- Holds the fixed ends of a lift mast's two chains and steadies its cylinder.
- Datum: the front face of an upright 12 mm cross tie, and the centreline. The tie has 13.5 mm holes in one level row, 35 and 120 mm to either side.
- Chain anchors: M16 studs, 20 mm ahead of the datum, 71.5 mm to either side. Each pulls up with 9.5 kN.
- Cylinder: 76 mm barrel, axis 82 mm ahead, already in place when the part goes in from the rear.
- Moving parts: a cross bar passes 124 mm ahead; the inner mast's foot stops 40 mm below the part.
- An M18 switch, upright, 42 mm ahead and 175 mm left.
- A draw-wire encoder: M5 threads 44 mm ahead, 127 and 203 mm right.
- 30 trucks a year, one each.

The chains pull up with 19 kN, and everything hangs on the tie. The plate is 82 mm deep, to reach the cylinder's axis, and 430 mm wide, to carry the switch and the encoder. The chains pull 20 mm from the joint.

Four M12 screws come through the tie into the plate's rear edge. That edge sets the thickness: 25 mm leaves 6.5 mm of metal above and below each thread. Each screw carries 4.7 kN of the lift, held by friction: at 80 N·m, class 8.8 screws clamp with about 38 kN each, and on bare steel, at 0.15, that holds 4 × 38 kN × 0.15 = 23 kN. On paint, at about 0.1, it would hold only 15 kN, so the plate's rear edge and the tie's face behind it must stay bare. The offset adds 19 kN × 20 mm = 380 N·m; over half the thickness that is about 7.6 kN of pull per screw. The threads are 22 mm deep and miss the chain holes.

The cylinder sits in half of a 77 mm hole, open at the front, so the plate can slide up to it from behind. The half hole alone would let the barrel move forward, where the cross bar passes only 124 − 82 − 38 = 4 mm from it. So the plate's front edge has two M6 threads, 12 mm deep and 55 mm to either side, for a steel strap of 20 × 1.5 mm round the barrel; that leaves 4 − 1.5 = 2.5 mm to the bar. The strap and its two M6 × 12 screws with thread lock are asked of the mast's designer; they go on from the front, once the plate is screwed to the tie.

Chain studs get 17.5 mm holes and the switch 18.5 mm. The plate is S355, laser cut, drilled, tapped and painted, with its rear edge masked.

CAD program (FreeCAD, mm):

```python
"""Anchor plate. Takes the dead ends of the chains and steadies the lift cylinder.
X points forward, Y left and Z up. The tie's front face is at x = 1578, the centreline at y = 0, and the middle of the thickness at z = 0."""

import FreeCAD as App
import Part
from FreeCAD import Vector

WIRE_SCREWS = (-38, 38)
TIE_T = 12
MID_TIE_X = 1566
ANCHOR_T, ANCHOR_HALF, ANCHOR_SCREWS_Y = 25, 215, (-120, -35, 35, 120)
JACK_X = 1660
JACK_D = 76
STRAP_SCREWS_Y = (-55, 55)  # for the strap that keeps the cylinder from moving forward
CROSSHEAD = (70, 110, 120)
SHEAVE_W = 31
SHEAVE_SEAT_D = 109
SHEAVE_BEARING = (35, 72, 27)
SHEAVE_SHIM = 2.5
SHEAVE_Y = CROSSHEAD[1] / 2 + 2 * SHEAVE_SHIM  # inner face of a bearing
CIRCLIP_Y = SHEAVE_Y + SHEAVE_BEARING[2]
CHAIN_D = 15
CHAIN_Y, CHAIN_R = CIRCLIP_Y - SHEAVE_W / 2, (SHEAVE_SEAT_D + CHAIN_D) / 2
LIFT_WIRE, LIFT_SWITCH = (1622, -165), (1620, 175)
X = Vector(1, 0, 0)
PITCH = {3: 0.5, 4: 0.7, 5: 0.8, 6: 1, 8: 1.25, 10: 1.5, 12: 1.75, 16: 2, 24: 3}  # ISO coarse threads
CLEAR = {3: 3.4, 4: 4.5, 5: 5.5, 6: 6.6, 8: 9, 10: 11, 12: 13.5, 16: 17.5, 24: 26}  # ISO 273 medium


def drill(shape, diameter, mouths, way, depth):
    for mouth in mouths:
        shape = shape.cut(Part.makeCylinder(diameter / 2, depth, Vector(*mouth), way))
    return shape


def tap_blind(shape, size, mouths, way, depth):
    """A tapped hole, with the tap drill three pitches deeper and its 118 degree point."""
    core, floor = size - PITCH[size], depth + 3 * PITCH[size]
    shape = drill(shape, size, mouths, way, depth)
    shape = drill(shape, core, mouths, way, floor)
    for mouth in mouths:
        shape = shape.cut(Part.makeCone(core / 2, 0, 0.3 * core, Vector(*mouth) + way * floor, way))
    return shape


def holes(shape, diameter, middles):
    """Holes through the thickness of the plate."""
    mouths = [(x, y, -ANCHOR_T / 2 - 1) for x, y in middles]
    return drill(shape, diameter, mouths, Vector(0, 0, 1), ANCHOR_T + 2)


ANCHOR_X = MID_TIE_X + TIE_T

plate = Part.makeBox(JACK_X - ANCHOR_X, 2 * ANCHOR_HALF, ANCHOR_T, Vector(ANCHOR_X, -ANCHOR_HALF, -ANCHOR_T / 2))
corners = [e for e in plate.Edges
           if abs(e.CenterOfMass.x - JACK_X) < 1e-3 and abs(abs(e.CenterOfMass.y) - ANCHOR_HALF) < 1e-3]
plate = plate.makeFillet(12, corners)

plate = holes(plate, JACK_D + 1, [(JACK_X, 0)])
plate = holes(plate, CLEAR[16], [(JACK_X - CHAIN_R, side * CHAIN_Y) for side in (-1, 1)])
plate = holes(plate, 18.5, [LIFT_SWITCH])
plate = holes(plate, 5, [(LIFT_WIRE[0], LIFT_WIRE[1] + y) for y in WIRE_SCREWS])
plate = tap_blind(plate, 12, [(ANCHOR_X, y, 0) for y in ANCHOR_SCREWS_Y], X, 22)
plate = tap_blind(plate, 6, [(JACK_X, y, 0) for y in STRAP_SCREWS_Y], -X, 12)

result = plate.removeSplitter()
Part.show(result)
```
